The rear half of a toy robot's right shoulder. The shoulder swings with the dance, and a child lifts the arm sideways in it.

Datum: the swing axis (left-right) where it crosses the arm's pivot (fore-aft). The seam is the upright plane through the swing axis.
- Front half: its cap reaches 13 mm inboard, 11.3 outboard and 17.5 up. A 4.3 boss with the pilot for a 2.3 x 8 thread-forming screw ends 4.4 behind the seam. It has the whole journal end beyond 18.7 inboard.
- Torso: 8.4 bores for the journal, and a wall whose inner face is 15.6 inboard. A fixed stop limits the swing to 16.5° each way by a lug, up to 9 above the axis and 3.5 behind the seam.
- Arm: a tongue 2.2 deep behind the seam, its upper edge 15° below level, lifting 30°. The arm is hollowed to 13.3 radius. An O-ring of 1.5 cord on the boss must be squeezed to 1.2.
- Loads: 70 N outward pull and 0.34 N·m on the arm, shared with the front half. 100,000 a year.

Cap, barrel and half of the journal are one ABS moulding with 1.8 mm walls, open at the seam so that it leaves a simple mould.

The brake sets the depth of the screw tube. The tongue's face is 2.2 behind the seam, so the tube ends at 3.4 and leaves 1.2 for the ring. The front's boss goes 1 mm further, into a recess in the tube, and lines the halves up.

The barrel's 12.8 radius clears the arm by 0.5. At 30° of lift the tongue's edge meets a web at 15° above level. With 0.34 N·m at about 7.5 mm that is 45 N, half of it here, so the web is tied to the tube and the roof and backed by a curved wall.

The journal is 8 mm across and stops at 18.6, leaving the keyed end to the front half. A 12 mm collar behind the torso's wall takes 35 N of the pull at about 1 MPa, and carries the stop lug.

The part in CadQuery (millimetres):

```python
"""Right shoulder rear. The seam lies on XY, with Y up and Z rearward; X runs outboard until the last step mirrors the piece, and inboard in the result."""

import math
import cadquery as cq

CORNER = True
WALL = 1.8
DRAFT, RIB_DRAFT, SKIN_DRAFT = 1.0, 0.7, 2.0
PLAY = 0.2  # a side, between moulded pieces
CLEAR_D = 2.6
BOSS_D = 4.4
WELL_D, TUBE_D, WELL_FLOOR, SPIGOT = 4.9, 7.2, 1.4, 1.0
SHORT_PILOT = 5.3
ARM_X = 46
ARM_LIFT = 30
JOURNAL_D = 8  # of the shoulders
LEVER_THICK = 3
SOCKET_DEEP = 3.5
SHOULDER_BALL_X = 24
COLLAR_X = (28.4, 30.1)
COLLAR_D = 12
COLLAR_LUG = (9, 3.5)
HOOD = [(-13.5, -13.2, 15, 11.6, 2.3), (-6, -15.6, 16, 13, 2.3), (0, -16.9, 17, 13.9, 2.3), (6, -17.5, 17.5, 14.3, 2.3), (14.5, -17, 17, 14, 2.3)]
HOOD_FLANK = [(-13, 22, CORNER), (-12.5, 13.3), (-8.3, 4), (-6.4, -4.6, CORNER)]
HOOD_EDGE = [*HOOD_FLANK, (4.5, -7.4, CORNER), (8.8, -4.6), (11, 0.5), (11.3, 10), (10, 22, CORNER)]
HOOD_MOUTH = [*HOOD_FLANK, (4.5, -7.4, CORNER), (8.4, -4.6, CORNER), (10.4, 0, CORNER), (18, 0, CORNER), (18, 22, CORNER)]
HOOD_FIELD, HOOD_BEAD = [(-16, 23, CORNER), (-16, -0.7, CORNER), (4.3, -5.9, CORNER), (7.6, -3.7), (9.4, 0.8), (9.7, 10), (8.4, 23, CORNER)], 0.4  # a bead runs round the field
BARREL_R = 12.8
BARREL_HALF = 11
BARREL_FLAT = -6.3
TONGUE_R, TONGUE_HALF, TONGUE_ANGLES = 4.3, 2.2, (-65, -15)
LIFT_STOP_R, LIFT_STOP_THICK, LIFT_STOP_ARC = 10.6, 1.6, 65
RING_SQUEEZED = 1.2


def tan(angle):
    return math.tan(math.radians(angle))


def polar(radius, angle):
    return radius * math.cos(math.radians(angle)), radius * math.sin(math.radians(angle))


def running(steps):
    """The running total of steps, from 0."""
    totals = [0]
    for step in steps:
        totals.append(totals[-1] + step)
    return totals


def rectangle(x0, x1, y0, y1):
    return [(x0, y0, CORNER), (x1, y0, CORNER), (x1, y1, CORNER), (x0, y1, CORNER)]


def contour(points, inset=0.0, z=0.0):
    """A closed anticlockwise curve through points, moved inward by inset; it is smooth except at each CORNER."""
    flat, spots = [cq.Vector(*p[:2]) for p in points], []
    for a, b, c in zip([flat[-1], *flat], flat, [*flat[1:], flat[0]]):
        u, v = (b - a).normalized(), (c - b).normalized()
        reach = 1 + u.dot(v) if points[len(spots)][2:] else (u + v).Length
        spots.append(b + cq.Vector(-u.y - v.y, u.x + v.x) * (inset / reach) + cq.Vector(0, 0, z))
    steps = [(b - a).Length for a, b in zip(flat, [*flat[1:], flat[0]])]
    breaks = [k for k, p in enumerate(points) if p[2:]]
    edges = []
    for a, b in zip(breaks, [*breaks[1:], breaks[0] + len(points)]):
        run = (spots * 2)[a:b + 1]
        edges.append(cq.Edge.makeLine(*run) if len(run) == 2 else cq.Edge.makeSpline(run, parameters=running((steps * 2)[a:b])))
    return cq.Wire.assembleEdges(edges)


def prism(points, z0, z1, draft=DRAFT, inset=0.0):
    """An outline drawn at z0 and extruded to z1; it narrows on the way by draft, or widens if that is negative."""
    return cq.Workplane(obj=cq.Solid.makeLoft([contour(points, inset, z0), contour(points, inset + abs(z1 - z0) * tan(draft), z1)], True))


def rib(x0, x1, y0, y1, tip, root):
    """A rib, lug or pocket with these sizes at its tip, drafted toward its root."""
    return prism(rectangle(x0, x1, y0, y1), tip, root, -RIB_DRAFT)


def post(x, y, d, tip, root, draft=RIB_DRAFT):
    """A round boss or cored hole of diameter d at its tip, drafted toward its root."""
    length, place = abs(root - tip), cq.Plane((x, y, tip), (0.8, 0.6, 0), (0, 0, root - tip))
    solid = cq.Solid.makeCone(d / 2, d / 2 + length * tan(draft), length) if draft else cq.Solid.makeCylinder(d / 2, length)
    return cq.Workplane(obj=solid.moved(place.location))


def between(rows, at):
    """The row at any station, on curves that pass through the given rows and never overshoot them."""
    at = min(max(at, rows[0][0]), rows[-1][0])
    k = min(sum(r[0] <= at for r in rows), len(rows) - 1) - 1
    h, out = rows[k + 1][0] - rows[k][0], [at]
    t = (at - rows[k][0]) / h
    for i in range(1, len(rows[0])):
        rates = [(b[i] - a[i]) / (b[0] - a[0]) for a, b in zip(rows, rows[1:])]
        slopes = [rates[0], *(2 * p * q / (p + q) if p * q > 0 else 0 for p, q in zip(rates, rates[1:])), rates[-1]]
        out.append((1 + 2 * t) * (1 - t) ** 2 * rows[k][i] + t * (1 - t) ** 2 * h * slopes[k] + t * t * (3 - 2 * t) * rows[k + 1][i] + t * t * (t - 1) * h * slopes[k + 1])
    return out


def stations(rows, grow):
    """Rows at even steps along the skin, which is moved out by grow. Below 0 that gives the room inside."""
    first, last = rows[0][0], rows[-1][0]
    fine = []
    for k in range(121):
        at = first + (last - first) * k / 120
        near = [(between(rows, at + grow * math.sin(a / 4)), grow * math.cos(a / 4)) for a in (range(-6, 7) if grow else [0])]
        low, high = (min, max) if grow > 0 else (max, min)
        fine.append((at, low(r[1] - g for r, g in near), high(r[2] + g for r, g in near), high(r[3] + g for r, g in near), *between(rows, at)[4:]))
    run = running(math.hypot(b[0] - a[0], max(abs(b[i] - a[i]) for i in (1, 2, 3))) for a, b in zip(fine, fine[1:]))
    count = min(max(round(run[-1] / 3.5), 7), 16)
    return [between([(s, *r) for s, r in zip(run, fine)], run[-1] * k / count)[1:] for k in range(count + 1)]


def squircle(angle, n):
    """A point of the unit outline whose fullness is n: 2 is a circle, 4 nearly a square."""
    c, s = math.cos(angle), math.sin(angle)
    r = (abs(c) ** n + abs(s) ** n) ** (-1 / n)
    return r * c, r * s


def bulge(rows, grow=0.0):
    """Half of a limb along Y, rising from the parting plane toward +Z, through rows (y, x0, x1, depth, n). Flanks and ends lean in, for draft."""
    laid, base, wires = stations(rows, grow), -0.5 - abs(grow) / 3, []
    for y, x0, x1, depth, n in laid:
        tilt = tan(SKIN_DRAFT) * (1 - 2 * (y - laid[0][0]) / (laid[-1][0] - laid[0][0]))
        half, high = (x1 - x0) / 2, depth - base
        lean = min(tan(SKIN_DRAFT) * high, half / 3)
        arch = [squircle(math.pi * k / 14, n) for k in range(15)]
        points = [cq.Vector(x0 + half + u * (half - lean * v), y + tilt * (base + v * high), base + v * high) for u, v in arch]
        ways = [cq.Vector(-lean, way * tilt * high, way * high) * (math.pi / 14) for way in (1, -1)]
        skin = cq.Edge.makeSpline(points, tangents=ways, parameters=list(range(15)), scale=False)
        wires.append(cq.Wire.assembleEdges([skin, cq.Edge.makeLine(points[-1], points[0])]))
    return cq.Workplane(obj=cq.Solid.makeLoft(wires))


UNDER = cq.Workplane(origin=(0, 0, -50)).box(400, 400, 50, centered=(True, True, False))  # all that lies beyond the parting plane


def well(x, y, joint):
    bore = post(x, y, WELL_D, WELL_FLOOR - joint, 50).union(post(x, y, CLEAR_D, -joint - 0.5, 2 - joint, 0))
    return bore.union(post(x, y, BOSS_D + 0.2, -joint, -joint - 2, 4))


def sector(radius, first, last):
    return [(0, 0, CORNER), (*polar(radius, first), CORNER), polar(radius, (first + last) / 2), (*polar(radius, last), CORNER)]


def hood(grow=0.0):
    return bulge(HOOD, grow).rotate((0, 0, 0), (0, 0, 1), -90)


def ball_of_shoulder(wall=0.0):
    r, high = BARREL_R - wall, BARREL_HALF - wall
    return (
        post(0, 0, 2 * r - 0.5, high, -0.6 - wall, 1.3)
        .edges(">Z")
        .fillet(4.5 - wall)
        .intersect(prism(rectangle(BARREL_FLAT + wall, 20, -20, 5 - wall), -1 - wall, 15, 1.4))
    )


def shoulder_room():
    return (
        hood(-WALL)
        .intersect(prism(HOOD_MOUTH, -3, 20, DRAFT, WALL - 0.05))
        .union(ball_of_shoulder(WALL))
        # slot for the arm's tongue
        .union(prism(sector(16, TONGUE_ANGLES[0], 15), -0.5, TONGUE_HALF + PLAY, DRAFT, -0.05))
        .union(UNDER)
    )


SHOULDER_TIP = SHOULDER_BALL_X + LEVER_THICK / 2 - SOCKET_DEEP - ARM_X
SHOULDER_KEY = SHOULDER_TIP + SHORT_PILOT
SHOULDER_JOINT = TONGUE_HALF + RING_SQUEEZED + SPIGOT


def lift_stop(tube_end):
    """The tongue's edge meets a web, which is tied to the tube and the roof and backed by a curved wall."""
    outer, inner, start = LIFT_STOP_R, LIFT_STOP_R - LIFT_STOP_THICK, TONGUE_R + PLAY
    plan = [(start, 0, CORNER), (outer, 0, CORNER), polar(outer, LIFT_STOP_ARC / 2), (*polar(outer, LIFT_STOP_ARC), CORNER), (*polar(inner, LIFT_STOP_ARC), CORNER), polar(inner, LIFT_STOP_ARC / 2),
            (inner - 0.2, LIFT_STOP_THICK, CORNER), (start, LIFT_STOP_THICK, CORNER)]
    return (
        prism(plan, 0, 20, -RIB_DRAFT)
        .add(rib(BOSS_D / 2, start + 1, 0.15, LIFT_STOP_THICK - 0.15, tube_end + 0.3, 20))
        .translate((0, 0.04, 0))
        .rotate((0, 0, 0), (0, 0, 1), TONGUE_ANGLES[1] + ARM_LIFT)
    )


def shoulder_half():
    end, r = SHOULDER_KEY + 0.1, JOURNAL_D / 2
    collar = [x - ARM_X for x in COLLAR_X]
    tube_end = TONGUE_HALF + RING_SQUEEZED
    hollow = shoulder_room().cut(post(0, 0, TUBE_D, tube_end, 20).add(lift_stop(tube_end)))
    # journal with its collar, and the collar's stop lug
    journal = (
        cq.Workplane("XZ")
        .polyline([(end, 0), (end, r), (collar[0] - 0.1, r), (collar[0], COLLAR_D / 2), (collar[1], COLLAR_D / 2), (collar[1] + 0.1, r), (BARREL_FLAT + 0.7, r), (BARREL_FLAT + 0.7, 0)])
        .close()
        .revolve(360, (0, 0, 0), (1, 0, 0))
    )
    lug = rib(collar[0] + 0.1, collar[1] - 0.1, r, COLLAR_LUG[0], COLLAR_LUG[1], -0.1)
    bore = cq.Workplane("YZ", origin=(SHOULDER_KEY - 0.2, 0, 0)).circle(r - WALL).extrude(-4 - (SHOULDER_KEY - 0.2))
    return (
        hood()
        .union(hood(HOOD_BEAD).cut(prism(HOOD_FIELD, -2, 20, -DRAFT)))
        .intersect(prism(HOOD_EDGE, -1, 20))
        .union(ball_of_shoulder())
        .union(journal)
        .union(lug)
        .cut(hollow)
        .cut(bore)
        .cut(well(0, 0, -SHOULDER_JOINT))
    )


result = shoulder_half().mirror("YZ")
```
